This part is the rotor mast of a 25 kg unmanned helicopter. Heights run from the top of a fixed bridge beneath it.

A fixed tube, 7 across, runs up the axis through the whole mast and must never be touched. The bearings have 15 bores and lie at 15 to 20, 96 to 103 and 229 to 234. A fixed cap closes the space at 236. A plastic ball with a 15.05 bore slides on the mast between about 114 and 152.

The gear hub drives it at height 44, and the rotor hub takes the drive at 192.5. Each hub has two opposed screws with plain dogs 4.5 across, which reach in to a radius of 5.1. The upper pair is turned 87.2° from the lower.

Torque peaks at 33 N m, lift is 245 N, and the hub adds about 15 N m of bending. It turns at 1,250 rpm in damp air. Forty a year.

The bearings fix the outside at 15, and the still tube demands a hollow mast. A 2.5 wall leaves a bore of 10, with 1.5 clear all round the tube.

At 33 N m the plain section sees 33,000 × 7.5 / 3,988 = 62 MPa of shear. A cross hole can raise that about four times at its edge, to some 250 MPa. Bending adds 56 MPa to the plain section and up to three times that, 170 MPa, at a hole's edge, and it reverses at every turn. Quenched and tempered 42CrMo4 yields at about 900 MPa, so these 420 don't bend it for good. Against cracks, it breaks at about 1,100 MPa and stands some 400 of reversing stress at a reamed edge: 170 / 400 + 250 / 1,100 = 0.65, which is safely under 1. So I saw the mast from such tube and grind it for the bearings and the sliding ball. Left bare it rusts in damp air, and the pits would start cracks and wear the ball, so I have it wiped with a film of protective oil before it is fitted, and from 105 to 175, where a cloth still reaches it, again after each day's flying. Nearly all the rest of the outside lies under the hubs and bearings or shut in between them, and gets a smear of water-resistant grease as they slide on; the 12 that hang out below the lowest bearing get theirs once they are through it. No cloth reaches the bore once the still tube is in, so the bore gets a thin coat of rust-proofing wax first.

It is 232 long, from 3 to 235, which leaves 1 under the cap. Four holes, reamed 4.5 in a jig, take the dogs through one wall each. At the middle of the wall each dog carries 33 N m / 12.5 mm = 2.6 kN, or 244 MPa on the 2.4 of wall that it reaches. There are no steps or grooves: the ball needs a smooth way, and hubs and bearings slide on from the ends.

The part in CadQuery (millimetres):

```python
"""Mast. Two dog-point screws in each hub enter its reamed holes: a through bolt would meet the fixed tube inside it.

z = 0 is the mast's lower end, 3 above the top of the bridge. The constants for heights count from a level 463 below the top of the bridge.
"""

import math
import cadquery as cq

MAST_D = 15
MAST_WALL = 2.5
MAST_BOTTOM = 466
MAST_TOP = 698
GEAR_PIN_Z = 507
DOG_D = 4.5
HUB_PIN_Z = 655.5
FLAP_R = 18
PITCH_BALL = (FLAP_R, 35)
LINK_PHASE = math.degrees(math.atan2(PITCH_BALL[1], PITCH_BALL[0]))
DRIVER_ANGLE = 240 - LINK_PHASE


def polar(r, angle, z=0.0):
    return cq.Vector(r * math.cos(math.radians(angle)), r * math.sin(math.radians(angle)), z)


# Bare steel: its bore is waxed, and its outside greased under, between and below the hubs and bearings; the open length round the ball is oiled after each day's flying
mast = (
    cq.Workplane("XY")
    .circle(MAST_D / 2)
    .circle(MAST_D / 2 - MAST_WALL)
    .extrude(MAST_TOP - MAST_BOTTOM)
)
for z, angle in ((GEAR_PIN_Z, 0), (HUB_PIN_Z, DRIVER_ANGLE + 90)):
    across = cq.Plane(origin=(0, 0, z - MAST_BOTTOM), xDir=(0, 0, 1), normal=polar(1, angle))
    mast = mast.cut(cq.Workplane(across).circle(DOG_D / 2).extrude(MAST_D, both=True))

result = mast
```
